A small gear motor drives the worm that tilts a crawler's camera, and this piece joins the motor to the worm's bearing block. Take the motor's axis as datum. The motor's face is 10 mm wide and 12 mm high, with a 4 mm pilot and M1.6 threads 4.5 mm above and below the axis. The block's flat face begins 7.2 mm above the axis. It has two M2 threads 9.4 mm up, 3 mm to each side. The worm must line up with the shaft, though a loose slot between them forgives small errors. The pocket leaves 6 mm to each side of the axis and 10 mm below it. Torque stays under 0.1 N·m. The pocket is dry and sealed, and the yearly need is 200.

Two hole patterns in parallel planes, face to face, need no more than a flat plate. I cut it by laser from 2 mm 304, and ream the 4 mm pilot hole in a jig, because that hole lines the motor up with the worm.

The pocket is 12 mm wide, so the plate is 11.4 mm and keeps 0.3 mm on each side. It runs from 6.9 mm below the axis, which covers the motor's face, to 12.1 mm above, where it laps the block by 4.9 mm.

The upper motor screw's head is 3.2 mm across and ends 6.1 mm above the axis, 1.1 mm short of the block, so it can stand proud. The M2 holes are 2.4 mm, which lets the motor settle on the worm's line before they are tightened. Even 0.1 N·m puts only 100 / 6 = 17 N on each M2 screw.

The part in FreeCAD (millimetres):

```python
"""Tilt plate. The motor's axis is z, its face lies at z = 0, and y is up."""

import FreeCAD as App
import Part
from FreeCAD import Vector

CLEARANCE = {1.6: 1.8, 2: 2.4, 2.5: 2.9, 3: 3.4, 4: 4.5}  # ISO 273 medium
SIDES = (-1, 1)  # below and above the motor's axis
TILT_PLATE_T = 2
TILT_PLATE_SCREWS = [(-3, 9.4), (3, 9.4)]
N20_PILOT = 4
N20_SCREWS = 9


def rounded(length, width, height, radius, at=(0, 0)):
    x, y = at
    box = Part.makeBox(length, width, height, Vector(x - length / 2, y - width / 2, 0))
    corners = [e for e in box.Edges if abs(e.CenterOfMass.z - height / 2) < 1e-6]
    return box.makeFillet(radius, corners)


def drill(points, d, depth):
    return [Part.makeCylinder(d / 2, depth, Vector(*point)) for point in points]


plate = rounded(11.4, 19, TILT_PLATE_T, 1, (0, 2.6))
holes = drill([(0, 0, 0)], N20_PILOT, TILT_PLATE_T)
holes += drill([(0, s * N20_SCREWS / 2, 0) for s in SIDES], CLEARANCE[1.6], TILT_PLATE_T)
holes += drill([(x, y, 0) for x, y in TILT_PLATE_SCREWS], CLEARANCE[2], TILT_PLATE_T)

result = plate.cut(holes)
Part.show(result)
```
